A small temperature controller has a moulded front with a display, three keys and three lamps. It needs a facing that tidies the front and keeps the display's window in place. The datum is the centre of the front, x right and y up, in mm.

- The front has a recess for the facing: 70 square, 0.25 deep, corners of 1.
- A loose red window, 42.5 x 23.5, lies flush with the recess floor at (0, 13.5). Nothing else holds it from the front. The display behind it is 37.6 x 19.
- Keys of 11.5 x 7.2 move in and out by 0.25 at x -15, 0 and 15, y -26.5. The front's holes for them are 12.3 x 8.
- Lamps of 3 mm shine out above the keys, at y -14.
- The front is wiped with 70% ethanol.
- 4,000 controllers are built a year.

Self-adhesive polyester film, 0.25 mm thick, fills the recess flush and bears ethanol. A steel-rule die cuts outline and openings together, and costs little for 4,000 a year.

The film is 69.6 mm square, so it drops into the 70 mm recess with 0.2 mm all round. Its corners have the recess's 1 mm radius.

Its window opening is 36.5 x 17.5 mm. That is 3 mm smaller than the red window on every side, and this border of adhesive holds the window. The opening is also slightly smaller than the display, so the display's edges stay hidden.

The key openings match the front's holes at 12.3 x 8 mm and leave 0.4 mm round each key, twice the film's play in the recess, so it stays clear of a centred key. Between two keys 2.7 mm of film remains, the narrowest strip on the sheet. The lamp openings are 5 mm across, which keeps the film's edge 1 mm away from each lamp.

The model, in FreeCAD:

```python
"""Face film."""

import FreeCAD as App
import Part
from FreeCAD import Vector

FILM = 69.6
FILM_T = 0.25
WINDOW_Y = 13.5
WINDOW = (36.5, 17.5)
KEY_XS = (-15, 0, 15)
KEY_Y = -26.5
KEY = (11.5, 7.2)
KEY_GAP = 0.4
KEY_HOLE = (KEY[0] + 2 * KEY_GAP, KEY[1] + 2 * KEY_GAP)
LAMP_Y = -14
LAMP_RING = 5


def rounded_plate(width, height, radius, x=0, y=0):
    """Plate of the film's thickness, centred on x, y, with rounded corners."""
    plate = Part.makeBox(width, height, FILM_T, Vector(x - width / 2, y - height / 2, 0))
    corners = [e for e in plate.Edges if e.BoundBox.ZLength > FILM_T / 2]
    return plate.makeFillet(radius, corners)


film = rounded_plate(FILM, FILM, 1)
holes = [rounded_plate(*WINDOW, 0.5, y=WINDOW_Y)]
holes += [rounded_plate(*KEY_HOLE, 0.8, x, KEY_Y) for x in KEY_XS]
holes += [Part.makeCylinder(LAMP_RING / 2, FILM_T, Vector(x, LAMP_Y, 0)) for x in KEY_XS]

result = film.cut(holes)
Part.show(result)
```
